We need a cover for the curved slot in a robot's turntable, 400 a year. A stop slider runs in the slot, held down by a 50 mm buffer that is screwed on below; the cover keeps dirt out.

Measure from the turning axis and from the slot's middle line. The slot is open from radius 274 to 326 mm, over 19.5° each way plus 10 mm at each end. Round it lies a milled seat from radius 267 to 347 mm, which runs 16 mm past the same angles. Three M5 threads sit in the seat at radius 336 mm, at −13°, 0° and +13°. The slider's top passes 0.5 mm below the seat. The column leaves 20 mm of height above it.

Nothing stands on the cover. The hall is dusty.

A flat lid is enough, so I cut it by laser from 3 mm DC01 and powder-coat it. No bend or tool is needed.

The slider passes only 0.5 mm below, so nothing may hang under the sheet, and 3 mm stays flat across the 52 mm opening. With an M5 head on top it stands 8 mm high, well inside the 20 mm.

The outline runs from radius 269 to 345 mm and 14 mm past the slot's angles. That leaves 2 mm of play to the edge of the seat all round. It overlaps the opening by 5 mm inside, 4 mm at the ends and 19 mm outside, where the screws need the width. The three holes are 5.5 mm. The ends are rounded at 13.5 mm to follow the milled seat.

CAD program (build123d, mm):

```python
"""Slot cover. The origin lies on the turning axis, level with the seat; the slot's middle line lies at 216 degrees from X."""

import math
from dataclasses import dataclass, field
from build123d import *

PITCH = {3: 0.5, 4: 0.7, 5: 0.8, 6: 1, 8: 1.25, 10: 1.5, 12: 1.75, 16: 2, 20: 2.5, 24: 3}
TAP_DRILL = {3: 2.5, 4: 3.3, 5: 4.2, 6: 5, 8: 6.8, 10: 8.5, 12: 10.2, 16: 14, 20: 17.5, 24: 21}
FINE_PITCH = {10: 1, 12: 1.5, 16: 1.5, 22: 1.5}  # oil ports to ISO 9974-1
CLEAR = {3: 3.4, 4: 4.5, 5: 5.5, 6: 6.6, 8: 9, 10: 11, 12: 13.5, 16: 17.5, 20: 22, 24: 26}
DRILL_POINT = 140
COLUMN_DECK = 464
STOP_ANGLE = 36
STOP_SLOT_RADIUS = 300
STOP_TRAVEL = 16.5
STOP_HEAD = 50
STOP_ARC = 3
SIDES = {"+X": (1, 0, 0), "-X": (-1, 0, 0), "+Y": (0, 1, 0), "-Y": (0, -1, 0), "+Z": (0, 0, 1), "-Z": (0, 0, -1)}
CENTRE = ((0, 0),)


def polar(radius, angle, about=(0, 0)):
    return about[0] + radius * math.cos(math.radians(angle)), about[1] + radius * math.sin(math.radians(angle))


def swung(corners, angle):
    """Corners turned about the origin."""
    return [(*polar(v, angle + 90, polar(u, angle)), *more) for u, v, *more in corners]


def point(side, level, at):
    """The point at that level on the side's axis; at gives its other two coordinates in the order x, y, z."""
    place = list(at[:2])
    place.insert("XYZ".index(side[1]), level)
    return Vector(*place)


def facing(side, level=0, at=(0, 0)):
    return Plane(point(side, level, at), (0, 1, 0) if side[1] == "X" else (1, 0, 0), SIDES[side])


def outline(corners, plane=Plane.XY):
    """A sketch through corners (u, v) or (u, v, radius)."""
    clockwise = sum(a[0] * b[1] - a[1] * b[0] for a, b in zip(corners, [*corners[1:], corners[0]])) < 0
    with BuildSketch(plane) as sketch:
        Polygon(*[c[:2] for c in (corners[::-1] if clockwise else corners)], align=None)
        for u, v, radius in (c for c in corners if len(c) > 2 and c[2]):
            fillet(sketch.vertices().sort_by_distance((u, v, 0))[0], radius)
    return sketch.sketch


def turned(profile, plane=Plane.XY, mode=Mode.ADD):
    """Revolves corners (radius, height) about the plane's normal."""
    return revolve(outline(profile, Plane(plane.origin, plane.x_dir, -plane.y_dir)), Axis(plane.origin, plane.z_dir), mode=mode)


@dataclass
class Holes:
    """Drilled holes; kind "tap" (d is the thread, depth its length) or "ream". A through hole's depth is the wall's thickness."""
    name: str
    side: str
    level: float
    d: float
    depth: float
    at: tuple = CENTRE
    kind: str = "drill"
    through: bool = False
    frame: Location = field(default_factory=Location)
    angle: float = DRILL_POINT
    fine: bool = False

    def pitch(self):
        return (FINE_PITCH if self.fine else PITCH)[self.d]

    def drill(self):
        """Diameter and full depth of the drilled hole, and how deep the tap or reamer goes."""
        if self.kind == "tap":
            reach = self.depth + 2.5 * self.pitch() * self.through
            return self.d - self.pitch() if self.fine else TAP_DRILL[self.d], reach + 2 * self.pitch(), reach
        reach = self.depth + self.through
        return (round(self.d - 0.2, 1), reach + 0.5, reach) if self.kind == "ream" else (self.d, reach, reach)

    def cutters(self):
        d, deep, reach = self.drill()
        step = [(d / 2, reach), (d / 2, deep)] if deep > reach else []
        tip = deep + d / 2 / math.tan(math.radians(self.angle / 2))
        cutter = turned([(r, -z) for r, z in [(0, -0.5), (self.d / 2, -0.5), (self.d / 2, reach), *step, (0, tip)]], mode=Mode.PRIVATE)
        return [place * cutter for place in places(self)]


def places(feature, lift=0):
    """The mouth of each hole or seat, z pointing out of the piece."""
    return [feature.frame * facing(feature.side, feature.level, at).location * Pos(0, 0, lift) for at in feature.at]


def arched(width, half, end=9, outward=0):
    """A strip along the stop slider's arc, half degrees each way from X and end mm more, with rounded ends."""
    inner, outer, apex, r = STOP_SLOT_RADIUS - width / 2, STOP_SLOT_RADIUS + width / 2 + outward, 1 / math.cos(math.radians(half)), end - 0.5
    return [*swung([(inner, -end, r), (outer, -end, r)], -half), (outer * apex, 0, outer), *swung([(outer, end, r), (inner, end, r)], half), (inner * apex, 0, inner)]


def stop_slot(width, *more):
    """Such a strip, turned to where the slot lies in the turntable."""
    return swung(arched(width, STOP_TRAVEL + STOP_ARC, *more), STOP_ANGLE + 180)


SLOT_COVER_TAPS = Holes("slot cover", "+Z", COLUMN_DECK, 5, 12, [polar(STOP_SLOT_RADIUS + 36, STOP_ANGLE + a) for a in (167, 180, 193)], "tap")
CAP_SHEET = 3

with BuildPart() as cover:
    with BuildSketch():
        add(outline(stop_slot(STOP_HEAD + 12, 14, 14)))
        with Locations(*SLOT_COVER_TAPS.at):
            Circle(CLEAR[5] / 2, mode=Mode.SUBTRACT)
    extrude(amount=CAP_SHEET)

result = cover.part
```
